Cameras hang from two 12 mm rods under a drone, and four of these hold the rods. Each rod passes through a rubber grommet that snaps into a 16 mm bore and has 8 mm between its flanges, which are 19 mm across. The rod's axis lies 15 mm below the flat underside of a tray.

An M3 stud comes down through the tray and stands 5 mm proud, square above the rod. A 2.3 kg payload shared by four gives 28 N on each in a 5 g landing. The hanger must not turn on its stud and skew the rod. Yearly need: 800.

The load is tiny: 28 N on two 2.5 x 8 mm walls is under 1 MPa. Shape and handling set the sizes.

The grommet fixes the bore at 16 mm and the thickness at 8 mm. I leave 2.5 mm of wall around it, so the ring is 21 mm across and covers the grommet's flanges. A 0.5 mm lead-in helps the rubber to snap in.

The ring runs up with straight sides into a flat head, 21 mm wide, which beds on the tray. Clamped there by the stud, and tied to its partner by the rod, the hanger stays in line. The M3 thread runs 7 mm from the head into the bore, so the stud ends 2 mm clear of the rubber.

The whole outline is one flat profile, milled from 6061, with the thread drilled from the top afterwards.

The model, in build123d:

```python
"""Rail hanger. The rail runs along z; the flat head that meets the tray faces +y."""

from build123d import *

M3 = 3
LEAD_IN = 0.5
HANGER_D = 21
HANGER_T = 8
HANGER_TOP = 15
GROMMET_D = 16
DOWN = (0, 0, -1)


def hollow(at, along, section):
    """A round hole of (radius, depth) corners."""
    plane = Plane(at, z_dir=along)
    points = [(0, section[0][1]), *section] + ([(0, section[-1][1])] if section[-1][0] else [])
    face = Face(Wire.make_polygon([plane.from_local_coords((r, 0, depth)) for r, depth in points]))
    revolve(face, Axis(at, along), mode=Mode.SUBTRACT)


def drilled(at, along, d, depth):
    hollow(at, along, [(d / 2, 0), (d / 2, depth)])


def seat(at, along, d, depth, lead=LEAD_IN):
    """A flat-bottomed or through bore with a lead-in."""
    hollow(at, along, [(d / 2 + lead, 0), (d / 2, lead), (d / 2, depth)])


with BuildPart() as hanger:
    with BuildSketch() as sketch:
        Circle(HANGER_D / 2)
        Rectangle(HANGER_D, HANGER_TOP, align=(Align.CENTER, Align.MIN))
        fillet(sketch.vertices().group_by(Axis.Y)[-1], 2)
    extrude(amount=HANGER_T / 2, both=True)
    seat((0, 0, HANGER_T / 2), DOWN, GROMMET_D, HANGER_T)
    drilled((0, HANGER_TOP, 0), (0, -1, 0), M3, HANGER_TOP)

result = hanger.part
```
